Freight under a small helicopter is tied up with a strap on each side, and the strap needs something to hook over. It is fixed to the outer face of a 20 mm square aluminium tube with 2 mm walls, which is closed to tools from inside. Two 4.1 mm holes lie on the tube's centreline, 18 mm apart. Each strap pulls down with up to 245 N and must go on and off by hand, from behind; nothing may stand above the tube. The yearly quantity is 200.

A flat plate against the tube does the job, so the hook is laser-cut from 4 mm 6061-T6 and needs no bending. Two 4 mm blind rivets hold it, since nobody can reach inside the tube.

The lip points aft and rises 2.6 mm toward its tip, measured between the rounded corners, which keeps a slack strap from sliding off. Its corners are rounded to 2.5 mm.

With the strap at the very tip, 14 mm from the lip's root, 245 N gives 3.4 N m. The root is about 9 mm deep, so it sees some 60 MPa. The same pull, 30 mm from the middle of the rivets, loads the nearer one with 245 × 30 / 18 + 122 = 530 N.

The plate's upper edge ends 9 mm above the centreline, 1 mm under the top of the tube.

The plate lies flat on the tube, so a strap can pass over the lip only below the tube's underside, 10 mm under the centreline. The lip's tip therefore stays 17.6 mm under the centreline, which leaves a mouth of 7.6 mm between tip and tube. With the lip 8 mm higher, its tip would reach 0.4 mm above the underside and shut the mouth, and no strap could go on.

CAD program (build123d, mm):

```python
"""Load hook."""

import math
from functools import cache
from build123d import *

X = Vector(1, 0, 0)
Y = Vector(0, 1, 0)
Z = Vector(0, 0, 1)
SIDES = (-1, 1)
RIVET_HOLE = 4.1
STRUT_THICK = 4
HOOK_RIVETS = 9


def rounded(corners, radius=0):
    """A polygon with round corners: (u, v), or (u, v, its own radius)."""
    spots, arcs = [Vector(c[0], c[1]) for c in corners], []
    for k, (p, c) in enumerate(zip(spots, corners)):
        r, a, b = c[2] if len(c) > 2 else radius, (spots[k - 1] - p).normalized(), (spots[(k + 1) % len(spots)] - p).normalized()
        half = math.acos(a.dot(b)) / 2
        arcs.append((p + a * (r / math.tan(half)), p + (a + b).normalized() * (r / math.sin(half) - r), p + b * (r / math.tan(half))) if r else (p, None, p))
    edges = []
    for (a, m, b), (c, _, _) in zip(arcs, arcs[1:] + arcs[:1]):
        edges += ([Edge.make_three_point_arc(a, m, b)] if m is not None else []) + ([Edge.make_line(b, c)] if (c - b).length > 1e-6 else [])
    face = Face(Wire(edges))
    return face if face.normal_at().Z > 0 else -face


def pad(sketch, along, start, end, mode=Mode.ADD):
    """Extrudes a sketch along X (drawn as y, z), Y (drawn as x, z) or Z (drawn as x, y)."""
    plane = Plane.YZ if along == X else Plane.XZ if along == Y else Plane.XY
    extrude(Pos(along * start) * (plane * sketch), amount=abs(end - start), dir=along * math.copysign(1, end - start), mode=mode)


def drill(d, spots, way, depth):
    add([Solid.make_cylinder(d / 2, depth, Plane(Vector(p), z_dir=way)) for p in spots], mode=Mode.SUBTRACT)


@cache
def make_load_hook():
    with BuildPart() as hook:
        # The lip's tip stays 7.6 mm under the tube, so that a strap slips on from behind
        pad(rounded([(-16, 9), (-16, -8), (8, -34), (32, -24), (30, -17), (16, -21), (16, 9)], 2.5), Z, 0, STRUT_THICK)
        drill(RIVET_HOLE, [X * s * HOOK_RIVETS for s in SIDES], Z, STRUT_THICK)
    return hook.part


result = make_load_hook()
```
